Front and operating panel of a robot's control cabinet, 200 a year. Heights are from the floor, depths from the front face.

- Stands on a deck at 220, with M5 threads at 0 and ±140 across, 19 deep.
- Side walls: 400 over their outer faces, 1.5 thick, with 20 mm chamfered upright corners. Their edge is upright to 964, then slopes back at 46° from the horizontal, up to a flat roof at 1,326.
- The rear panel's roof sheet starts 622 deep; close onto it.
- The arm's column, 220 square, rises through that roof on the middle line, its front 871 deep.
- Carries a touchscreen (bezel 328 x 274, body 296 x 242, four M4 on 314 x 194), an emergency stop, six other 22 mm controls, an isolator and a beacon that is seen from all round.
- A 120 mm fan blows in low down, through a filter louvre of 176 x 170 on the outside; the screws that join the two are on a 105 mm square.
- The arm swings above: keep the sheet under 1,460.
- Cardboard dust, daily wiping, hands leaning on it.

One folded sheet can be front, desk and hood together, with no joint across the desk. I use 1.5 mm 304, laser-cut with all its openings and bent four times; it needs no paint.

The screen sits above two rows of controls, 100 and 190 mm up the slope. Its bezel then ends 517 mm up, but the slope meets the roof line at 503. So the slope runs on to a hood at 1,427 mm, which narrows to 227 mm. Its 108 mm flat carries the beacon, and a last panel falls at 52° onto the rear roof, overlapping it by 11 mm. The hood has no sides of its own: two separate 1.5 mm cheeks, leaning in from the side walls, are welded on to close it.

This beacon alone isn't seen from all round: the column, 370 mm behind it, hides it from about 33° at the rear. A second one behind the column, wired in parallel, covers that side. I ask the rear panel's designer for its 22.3 mm hole, on the middle line and 300 mm up the rear slope; this panel stays the same.

Controls are 66 mm apart in 22.3 mm holes. The screen's cut-out is 298 x 244 mm, 1 mm clear all round. The isolator sits at 828 mm and the fan's 116 mm opening at 346 mm. A 30 mm sill folds inward for the three deck screws.

The part in OpenSCAD (millimetres):

```openscad
// Console. Drawn about the cabinet's middle: the front face lies at y = -795,
// depth runs toward +y, and z is the height from the floor.

$fn = 96;
eps = 0.01;

LENGTH = 1590;
DECK_TOP = 220;
WIDTH = 400;
ROOF = 1326;
KNEE = 964;
SLOPE = 46;
CORNER = 20;
SKIN = 1.5;
HOOD_TOP = 1427;
HOOD_WIDTH = 230;
HOOD_FLAT = 108;
HOOD_SLOPE = 52;
SILL = 30;
CONTROL_HOLE = 22.3;
SCREEN = [328, 274];
SCREEN_BODY = [296, 242];
SCREEN_UP = 380;
CONTROL_ROWS = [190, 100];  // up the slope
CONTROL_PITCH = 66;
ISOLATOR_Z = 828;
LOUVRE_Z = 346;
FAN = 120;
FAN_SCREWS = 105;
HALF = LENGTH / 2;
CLEARANCE_4 = 4.5;
CLEARANCE_5 = 5.5;

function corners(width, height, x = 0, y = 0) =
    [for (s = [[-1, -1], [1, -1], [1, 1], [-1, 1]]) [x + s[0] * width / 2, y + s[1] * height / 2]];

// A whole outline from its right half.
function mirrored(side) =
    concat(side, [for (i = [len(side) - 1 : -1 : 0]) [-side[i][0], side[i][1]]]);

// From the outer corner of a fold to where its radius begins.
function setback(angle) = 2 * SKIN * tan(angle / 2);

// Round holes through a sheet.
module rounds(places, d) {
    for (p = places) translate(p) circle(d = d);
}

// A flat panel with its outline in xy; the children are its openings.
module plate(outline) {
    linear_extrude(SKIN) difference() {
        polygon(outline);
        children();
    }
}

// Bends a sheet toward its thickness along the edge at y.
// The children stand on the next panel, with y running away from the bend.
module fold(y, half_width, angle) {
    steps = 24;
    outer = 2 * SKIN;
    along = eps * [cos(angle), sin(angle)];
    function arc(r, a) = r * [sin(a), -cos(a)];

    translate([0, y, outer]) {
        rotate([90, 0, 90])
            linear_extrude(2 * half_width, center = true)
                polygon(concat(
                    [[-eps, -outer]],
                    [for (i = [0 : steps]) arc(outer, angle * i / steps)],
                    [arc(outer, angle) + along, arc(SKIN, angle) + along],
                    [for (i = [steps : -1 : 0]) arc(SKIN, angle * i / steps)],
                    [[-eps, -SKIN]]
                ));
        rotate([angle, 0, 0]) translate([0, 0, -outer]) children();
    }
}

INNER = WIDTH / 2 - SKIN;  // the end panels and the roof lie between the side walls
END_HALF = WIDTH / 2 - CORNER - SKIN * (sqrt(2) - 1);
ROOF_RISE = (ROOF - KNEE) / sin(SLOPE);
CONTROLS = [  // column, row
    [-1.5, 0],  // Emergency stop
    [-0.5, 0],  // USB socket
    [0.5, 0],   // Power lamp
    [1.5, 0],   // Key switch
    [-0.5, 1],  // Reset button
    [0.5, 1],   // Start button
    [1.5, 1]    // Pause button
];
SCREEN_SCREWS = corners(SCREEN[0] - 14, SCREEN[1] - 80, y = SCREEN_UP);

function control_place(c) = [c[0] * CONTROL_PITCH, CONTROL_ROWS[c[1]]];

low = DECK_TOP + setback(90);
high = KNEE - setback(90 - SLOPE);

SLOPE_FOOT = [[END_HALF, 0], [END_HALF, 1.5], [INNER, CORNER / cos(SLOPE) + 1]];

start = setback(90 - SLOPE);
top = HOOD_WIDTH / 2 - SKIN;
rise = (HOOD_TOP - KNEE) / sin(SLOPE) - start - setback(SLOPE);
flat = HOOD_FLAT - setback(SLOPE) - setback(HOOD_SLOPE);
fall = (HOOD_TOP - ROOF - SKIN * cos(HOOD_SLOPE)) / sin(HOOD_SLOPE) - setback(HOOD_SLOPE);

// The upright end of the cabinet with its vent.
module end_panel() {
    plate(mirrored([[END_HALF, low], [END_HALF, high]])) {
        translate([0, LOUVRE_Z]) circle(d = FAN - 4, $fn = 192);
        rounds(corners(FAN_SCREWS, FAN_SCREWS, y = LOUVRE_Z), CLEARANCE_4);
        rounds([[0, ISOLATOR_Z]], CONTROL_HOLE);
    }
}

module sill() {
    plate(mirrored([[END_HALF, 0], [END_HALF, SILL - setback(90)]]))
        rounds([for (x = [-140, 0, 140]) [x, SILL - 11 - setback(90)]], CLEARANCE_5);
}

module slope_panel() {
    plate(mirrored(concat(SLOPE_FOOT, [[INNER, ROOF_RISE - start], [top, rise]])))
        // openings are placed as seen from the front, up from the knee
        translate([0, -start]) mirror([1, 0]) {
            rounds([for (c = CONTROLS) control_place(c)], CONTROL_HOLE);
            translate([0, SCREEN_UP])
                offset(r = 3) offset(delta = -3)
                    square([SCREEN_BODY[0] + 2, SCREEN_BODY[1] + 2], center = true);
            rounds(SCREEN_SCREWS, CLEARANCE_4);
        }
}

module hood() {
    plate(mirrored([[top, 0], [top, flat]]))
        rounds([[0, HOOD_FLAT / 2 - setback(SLOPE)]], CONTROL_HOLE);
}

module console() {
    // x runs to the left, y is the height
    translate([0, -HALF, 0]) rotate([90, 0, 180]) {
        end_panel();
        rotate([0, 0, 180]) fold(-low, END_HALF, 90) sill();
        fold(high, END_HALF, 90 - SLOPE) {
            slope_panel();
            fold(rise, top, SLOPE) {
                hood();
                fold(flat, top, HOOD_SLOPE)
                    plate(mirrored([[top, 0], [INNER - 1, fall]]));
            }
        }
    }
}

console();
```
